Two of these blocks, side by side at 18 mm, carry a toy robot's ankle servo on its foot, and a child must fit them by hand. From a datum on the foot's top, under the middle of the block's slot, the servo's underside lies 9 mm up and has a sideways T-slot for a 13 x 2 mm plate, whose top comes 4 mm above that underside, with a 7.7 mm neck. At the slot's middle a sprung detent stands 0.4 mm into the neck from each lip, and a rib on each lip bears under the plate from 5.95 mm off the middle outward, clear of the slit that frees the detent. Four split pins stand in the foot 3 mm to either side, two of them 2 mm ahead and two 10 mm behind, and each holds at least 35 N behind a 2.2 mm wall. When the robot leans on its toes each block is tipped forward with 0.35 N m, and 120,000 blocks are made a year.

The tipping moment sets the shape. The block turns over its front edge, 7 mm ahead of the datum. Held by the front pins alone, 5 mm behind that edge, each pin would take 350 / (2 x 5) = 35 N, just what it holds. So the 2.2 mm floor runs on behind the body as a flange to the second row, 17 mm from the edge, and the worst pin then takes about 10 N.

The rear holes are 0.2 mm longer than wide, so that all four pins go in. On top stands the 13 mm square tab on a 7.5 mm hub, which slides into the servo sideways.

PC-ABS takes the knocks, and the block is injection moulded. It is hollow from the rear, with a 2 mm roof and front wall. The sides taper by 0.6° from the middle, where two slides meet. Each side also has a hole for the kit's pins.

The model, in build123d:

```python
"""Heel block. It stands flat on z = 0, is open toward +y, and its tab slides along x."""

import math
from functools import cache
from build123d import *

GRID = 6
HALF = GRID / 2
DRAFT = 0.6
SLOPE = math.tan(math.radians(DRAFT))
HOLE_D, STEP_D, STEP_H = 4, 5, 0.8
THIN = HALF - STEP_H  # the wall that a short pin's barb reaches behind
TAB_W, TAB_T, TAB_RISE = 13, 2, 4
HUB_D, HUB_CORE, GROOVE_DEEP, GROOVE_W = 7.5, 3.5, 0.4, 1.8
SLOT_MID = TAB_RISE - TAB_T / 2
NECK_W = 7.7
SLIT_EDGE = NECK_W / 2 + 2
LIP_RIB_Y = SLIT_EDGE + 0.1  # the rib on each lip begins outside its slit
SERVO_W = 30
SERVO_HALF = SERVO_W / 2
ANKLE_Z = 34
BLOCK_W, BLOCK_WALL = 18, 2
HEEL_D = 14
FOOT_H = 10
HEEL_ROWS, HEEL_FLANGE = (-2, 10), 13.5  # from a heel block's middle; its second row of pins goes through a flange behind it
HEEL_SLOT = 0.2  # that row's holes are so much longer than wide, so that all four pins go in
HEEL_H = ANKLE_Z - SERVO_HALF - FOOT_H
X, Y, Z = Vector(1, 0, 0), Vector(0, 1, 0), Vector(0, 0, 1)
LOW = (Align.CENTER, Align.CENTER, Align.MIN)
HIGH = (Align.CENTER, Align.CENTER, Align.MAX)
CUT = Mode.SUBTRACT


def frame(origin, x, z):
    return Plane(origin, x_dir=x, z_dir=z).location


def facing(origin, way):
    return Plane(origin, z_dir=way).location


def level(z):
    return Plane.XY.offset(z)


@cache
def wall_hole(length=HALF):
    """A pin hole that is cored from one side only, from z = 0 down."""
    with BuildPart() as hole:
        Cylinder(HOLE_D / 2, length + 0.4, align=HIGH)
        Cylinder(STEP_D / 2, 2 * STEP_H)
    return hole.part


@cache
def sink(d, height):
    """A drafted counterbore, d across at its floor on z = 0."""
    with BuildPart() as hole:
        Cone(d / 2, d / 2 + height * SLOPE, height, align=LOW)
    return hole.part


@cache
def pad(length, width, height):
    """A drafted rib or pocket, of that size at its root on z = 0."""
    with BuildPart() as rib:
        with BuildSketch():
            Rectangle(length, width)
        extrude(amount=height, taper=DRAFT)
    return rib.part


def hub_outline(grooves):
    with BuildSketch() as hub:
        Circle(HUB_D / 2)
        with PolarLocations(HUB_D / 2 - GROOVE_DEEP, grooves, start_angle=90):
            Polygon((0, 0), (2 * GROOVE_DEEP, -0.85 * GROOVE_W), (2 * GROOVE_DEEP, 0.85 * GROOVE_W), align=None, mode=CUT)
    return hub.sketch


@cache
def tab(grooves=2, upright=False):
    """The square plate on its grooved hub, standing on z = 0. It slides along x, and is moulded along y or upright."""
    with BuildPart() as male:
        with BuildSketch(level(-0.3)):
            add(hub_outline(grooves))
        extrude(amount=SLOT_MID)
        if upright:
            with Locations((0, 0, TAB_RISE - TAB_T)):
                add(pad(TAB_W, TAB_W, TAB_T))
        else:
            with BuildSketch(Plane.XZ):
                with Locations((0, TAB_RISE - TAB_T - LIP_RIB_Y * SLOPE)):  # the drafted underside is true to size where the lips' ribs bear
                    Rectangle(TAB_W, HALF, align=LOW[1:])
            extrude(amount=TAB_W / 2, both=True, taper=DRAFT)
            split(bisect_by=level(TAB_RISE), keep=Keep.BOTTOM)
    return male.part


room = HEEL_H - THIN - BLOCK_WALL
with BuildPart() as block:
    with BuildSketch(Plane.XZ):
        Rectangle(BLOCK_W - 0.1, 2 * HEEL_H)
    extrude(amount=HEEL_D / 2, both=True, taper=DRAFT)
    split(bisect_by=level(THIN))
    with Locations(frame((0, HEEL_D / 2, THIN), X, -Y)):
        add(pad(BLOCK_W - 2 * THIN, 2 * room, HEEL_D - BLOCK_WALL), mode=CUT)
    with BuildSketch():  # the floor, which runs on as the flange
        Polygon(*[(side * (BLOCK_W / 2 - 0.05 - abs(y) * SLOPE), y) for side in (1, -1) for y in (-HEEL_D / 2, 0, HEEL_FLANGE)[::side]], align=None)
    extrude(amount=THIN)
    with Locations(*[facing((x, HEEL_ROWS[0], 0), -Z) for x in (-HALF, HALF)], *[facing((side * BLOCK_W / 2, 0, HEEL_H / 2), side * X) for side in (1, -1)]):
        add(wall_hole(THIN), mode=CUT)
    for width, depth in ((HOLE_D, THIN), (STEP_D, STEP_H)):
        with BuildSketch():
            with Locations(*[(x, HEEL_ROWS[1]) for x in (-HALF, HALF)]):
                SlotCenterToCenter(HEEL_SLOT, width, rotation=90)
        extrude(amount=depth, mode=CUT)
    with Locations((0, 0, HEEL_H)):
        add(tab())
        add(sink(HUB_CORE, TAB_RISE), mode=CUT)

result = block.part
```
